Design the case of a small worm drive that forms the knuckle of a prosthetic finger. Measure from the wheel's axis: x to the fingertip, z up.

- Wheel: 8.1 mm tip radius, in a finger frame 6.6 mm wide that turns 90 degrees down. Its 3 mm shaft runs in bushes 4.53 mm across, 2.8 long.
- Worm: along x at z 11, crest 8 mm. From behind come a 9 mm thrust bearing (x -9.8 to -5.8) and an adapter with an M10 x 0.5 thread and a 9.48 mm pilot. In front is a bush, 4.53 mm across, x 3.3 to 6.1, with a 6 mm flange behind it.
- The straight finger stops against the case at z 6.8.
- Two links swing at y ±3.85 on 2 mm pins at x 3.8, z 4.
- A plastic guard for the wheel's teeth is glued into the case from below. Its head is 5.7 mm wide and 1 mm thick, from x 5 to 10.45, with its top at z 8.
- It stands on a seat at z -0.5, from 8.8 to 18.3 behind the axis, with M2 screws from below at x -12.2, y ±3.
- The finger's sleeve turns close round the front, which shows.
- Load: 4.4 N m opening the finger. 900 a year.

Everything in this case hangs on two axes, 11 mm apart and square to each other, so I mill it from one block of 7075 aluminium. The worm's bores step down from the rear, 10, 9.5, 8.5 and 4.5 mm, and can be cut in line from one side.

The front is an arc of 16.4 mm about the wheel's axis, so the gap to the sleeve stays the same as the finger bends. Over the end of the worm's room the wall is down to 0.8 mm. The case is 12.4 mm wide. Below, an 8.8 mm slot leaves two 1.8 mm cheeks for the wheel's bushes.

The two screws worried me most. The load tips the case back about the rear end of its foot. If the foot ended with the body at x -14, the screws would have a lever of 1.8 mm and carry 1,220 N each. A heel that runs on to -16.5 gives 4.3 mm and 510 N.

It is polished, since the nose shows, and still needs a clear anodised coat against sweat.

CAD program (OpenSCAD, mm):

```openscad
// Gear housing.

$fn = 180;
eps = 0.01;

LINK_ROOT = [3.8, 4];
MODULE = 0.6;
TEETH = 24;
SHIFT = 0.5;
WORM_D = 7;
CENTRES = (MODULE * TEETH + WORM_D) / 2 + SHIFT * MODULE;
WHEEL_WIDE = 4.8;
WHEEL_ROOM = 8.7;
PIN_D = 2;
SLIP = 0.02;
THRUST_AT = -5.8;
NOSE_BUSH_AT = 2.7;
NOSE_FLANGE = [6, 0.6];  // across, thick; takes the worm's thrust into the floor of its room when the motor opens the finger; a load that opens it presses on the thrust bearing instead
HOUSING_HALF = 6.2;
HOUSING_R = 16.4;
HOUSING_EDGE = 6;
HOUSING_LEAN = 4;
HOUSING_REAR = -14;
HOUSING_FOOT = -0.5;
CHEEK_R = 3.5;
SLOT_HALF = 4.4;
HEEL_END = [-16.5, 1.2];  // the foot runs on under the motor adapter, as a lever for its screws
HEEL_TOP = 4;
HEEL_R = 3.1;
WORM_BORE = 8.5;
LIP = 6.8;
CEILING = 8;
FOOT_SCREWS = [[-12.2, -3], [-12.2, 3]];
FOOT_THREAD = 5.1;
BUSH_D = 4.5;
BUSH_LONG = 2.8;
LINK_HEAD = [2.5, 1.1];  // of the links' pins, pressed home in a counterbore: across, long
ADAPTER_THREAD = 10;
FINE_PITCH = 0.5;
ADAPTER_BORE = ADAPTER_THREAD - FINE_PITCH;
CUTTER_R = 1.6;  // inside corners of the milled pieces
WORM_FLOOR = NOSE_BUSH_AT + NOSE_FLANGE[1];
NOSE_FRONT = WORM_FLOOR + BUSH_LONG;
GUARD_HEAD = [10.5, WHEEL_WIDE / 2 + 0.5];
HOUSING_THREAD = 3.9;
HOUSING_POCKETS = [  // for frame, links, wheel and guard: x0, x1, half width, top
    [-WHEEL_ROOM, 22, SLOT_HALF, 5.2],
    [-7, 22, SLOT_HALF, LIP],
    [-5.7, GUARD_HEAD[0], GUARD_HEAD[1], CEILING]
];
HOUSING_BORES = [  // diameter, end
    [ADAPTER_THREAD, HOUSING_REAR + HOUSING_THREAD],
    [ADAPTER_BORE, THRUST_AT + 0.3],
    [WORM_BORE, WORM_FLOOR],
    [BUSH_D, NOSE_FRONT + 0.1],
    [BUSH_D - 0.2, NOSE_FRONT + 0.6]
];
SEAT_FRONT = -8.8;
M2_PITCH = 0.4;

function polar(r, angle) = r * [cos(angle), sin(angle)];

// The angle at which a line from the point touches the circle, on its left (1) or right (-1) as seen from the centre.
function tangent(point, r, side) = atan2(point[1], point[0]) + side * acos(r / norm(point));

lip = [sqrt(pow(HOUSING_R, 2) - pow(LIP, 2)), LIP];
toe = [SEAT_FRONT + 0.2, HOUSING_FOOT];
chin_angle = tangent(lip, CHEEK_R, -1);
belly_angle = tangent(toe, CHEEK_R, 1);
beyond = 2 * lip - polar(CHEEK_R, chin_angle);

// An XY profile stood up in the XZ plane, half to each side.
module upright(half) {
    rotate([90, 0, 0])
        linear_extrude(2 * half, center = true)
            children();
}

// A blind tapped hole into +z.
module tapped(d, deep, pitch) {
    core = (d - pitch) / 2;
    drilled = deep + 2 * pitch;
    rotate_extrude()
        polygon([
            [0, -eps], [d / 2, -eps], [d / 2, deep], [core, deep],
            [core, drilled], [0, drilled + core * tan(20)]
        ]);
}

// Section across the nose, from low to r, with round outer edges.
module nose_section(r, half, edge, low) {
    hull() {
        for (side = [-1, 1])
            translate([r - edge, side * (half - edge)])
                circle(edge);
        translate([low, -half])
            square([r - edge - low, 2 * half]);
    }
}

// The knuckle's shape: an arc about the wheel's axis that runs on to the rear, with round edges.
module round_nose(r, half, edge, back, lean) {
    intersection() {
        union() {
            rotate([90, 0, 0])
                rotate_extrude()
                    nose_section(r, half, edge, 0);
            rotate([0, lean - 90, 0])
                linear_extrude(r - back)
                    nose_section(r, half, edge, -r);
        }
        translate([back, -2 * r, -2 * r])
            cube(4 * r);
    }
}

module heel() {
    upright(HOUSING_HALF)
        offset(r = -HEEL_R) offset(delta = HEEL_R)
            polygon([
                [HEEL_END[0], HOUSING_FOOT - 1], HEEL_END, [HOUSING_REAR, HEEL_TOP],
                [HOUSING_REAR, LIP], [0, LIP], [0, HOUSING_FOOT - 1]
            ]);
}

// Clears all below the foot and cheeks.
module underside() {
    steps = 30;
    upright(10)
        polygon([
            for (i = [0:steps])
                polar(CHEEK_R, belly_angle + (chin_angle - belly_angle) * i / steps),
            beyond, [beyond[0], -20], [-20, -20], [-20, HOUSING_FOOT], toe
        ]);
}

module pocket(x0, x1, half, top) {
    translate([x0, -half, top - 20])
        linear_extrude(20)
            offset(r = CUTTER_R) offset(delta = -CUTTER_R)
                square([x1 - x0, 2 * half]);
}

difference() {
    union() {
        round_nose(HOUSING_R, HOUSING_HALF, HOUSING_EDGE, HOUSING_REAR, HOUSING_LEAN);
        heel();
    }

    underside();

    for (p = HOUSING_POCKETS)
        pocket(p[0], p[1], p[2], p[3]);

    // worm and motor adapter
    translate([HOUSING_REAR - eps, 0, CENTRES])
        rotate([0, 90, 0])
            for (b = HOUSING_BORES)
                cylinder(d = b[0], h = b[1] - HOUSING_REAR + eps);

    // wheel's bushes
    rotate([90, 0, 0])
        cylinder(d = BUSH_D, h = 2 * HOUSING_HALF + 2, center = true);

    // links' pins
    translate([LINK_ROOT[0], 0, LINK_ROOT[1]])
        for (side = [-1, 1])
            rotate([-90 * side, 0, 0]) {
                translate([0, 0, -eps])
                    cylinder(d = PIN_D + SLIP, h = HOUSING_HALF + 2 * eps);
                translate([0, 0, HOUSING_HALF - LINK_HEAD[1]])
                    cylinder(d = LINK_HEAD[0], h = LINK_HEAD[1] + eps);
            }

    for (p = FOOT_SCREWS)
        translate([p[0], p[1], HOUSING_FOOT])
            tapped(2, FOOT_THREAD, M2_PITCH);
}
```
